The ceramic measuring cell of a heated vacuum gauge stands on one small hollow part, which also brings it the process gas. From the outer face of a 316L chamber lid as datum, the part enters a 6 mm hole through the lid's 1.5 mm thickness, and it carries the cell's flat alumina underside 4.5 mm above that face, centred on a 5.8 mm port that is 4.5 mm deep. Nothing else supports the cell, about 43 g (11 cm³ at 3.9 g/cm³); both joints must hold helium leakage below 1 × 10⁻⁹ mbar·l/s at 100 °C, from vacuum to 2.6 bar absolute, without elastomers, in 3,000 gauges a year.

Steel on one side and alumina on the other decide the material. Cooling 700 K from a braze, a 9 mm steel collar would shrink about 9 × 10⁻⁶ × 700 × 9 = 0.06 mm more than the ceramic. Kovar expands much like alumina, so the braze and the plate are spared that strain, and it can still be welded to the lid. Bare Kovar resists corrosion less well than 316L, which I accept.

The part is turned. A 5.95 mm foot fills the lid's hole and ends flush inside, where it is welded; the 7 mm body above it rests on the lid and sets the cell's height. At the top a 9 mm collar, 1 mm thick, gives a braze ring 1.6 mm wide round the port. A 5.6 mm spigot, 2 mm long, centres the cell within 0.1 mm.

The pressure load is small: 0.16 MPa over the port's 26 mm² is 4 N. The 4 mm bore leaves 0.8 mm of wall in the spigot.

The part in OpenSCAD (millimetres):

```openscad
// Nipple.

$fn = 96;

LID_T = 1.5;
SLIP = 0.05;
NIPPLE_D = 7;
NIPPLE_BORE = 4;
NIPPLE_FOOT_D = 6;
NIPPLE_H = 4.5;
NIPPLE_COLLAR_D = 9;
NIPPLE_COLLAR_T = 1;
PORT_D = 5.8;
PORT_L = 2;
eps = 0.01;

module nipple() {
    difference() {
        union() {
            // foot, overlapping into the body
            translate([0, 0, -LID_T])
                cylinder(d = NIPPLE_FOOT_D - SLIP, h = LID_T + eps);
            // body
            cylinder(d = NIPPLE_D, h = NIPPLE_H);
            // collar
            translate([0, 0, NIPPLE_H - NIPPLE_COLLAR_T])
                cylinder(d = NIPPLE_COLLAR_D, h = NIPPLE_COLLAR_T);
            // port end, overlapping into the collar
            translate([0, 0, NIPPLE_H - eps])
                cylinder(r = PORT_D / 2 - 2 * SLIP, h = PORT_L + eps);
        }
        // bore
        translate([0, 0, -LID_T - eps])
            cylinder(d = NIPPLE_BORE, h = LID_T + NIPPLE_H + PORT_L + 2 * eps);
    }
}

nipple();
```
